- Soft end stop inside an electric cylinder, one at each end of the stroke. It works only when the drive's software limit fails.
- It lies in a round recess, 27.2 mm across and 2 mm deep, in the end cap, and is glued in.
- Measured from the recess floor, the moving face stands at 5 mm at the end of the normal stroke. Contact must begin after 1 mm of overrun.
- At the rear the moving face is the ball nut, 24 mm across, and a 10 mm screw passes through. At the front it is the piston, 31.4 mm across, with a 16 mm rod passing through.
- The same part must fit both ends.
- Speed at contact up to 0.5 m/s, thrust up to 350 N.
- Lithium grease is present.
- 2,000 a year, two per cylinder.

A flat ring does this job at both ends, so I cut it from 4 mm polyurethane sheet with a steel-rule die. One thickness and two round cuts need no mould.

The 4 mm thickness puts the face 1 mm beyond the normal stroke. Half of it sits in the recess, which keeps the ring in place sideways, and 2 mm stands out to be squeezed. The glue keeps it from coming out: a loose ring could lodge on the rim of the recess, where its face would stand at 2 + 4 = 6 mm, in the way of the normal stroke. The outside is 27 mm, so it drops into the 27.2 mm recess.

The rod sets the bore: 18 mm leaves 1 mm all round the 16 mm rod, and the thinner screw clears it easily.

The nut has the smaller face and loads the ring harder. It bears between 18 and 24 mm diameter, 198 mm², so full thrust gives 350 / 198 = 1.8 N/mm². The blow at 0.5 m/s comes on top of that and is still to be tested.

CAD program (OpenSCAD, mm):

```openscad
// Bumper.

$fn = 96;

BUMPER_D = 27;
BUMPER_BORE = 18;
BUMPER_L = 4;

eps = 0.01;

difference() {
    cylinder(d = BUMPER_D, h = BUMPER_L);
    translate([0, 0, -eps])
        cylinder(d = BUMPER_BORE, h = BUMPER_L + 2 * eps);
}
```
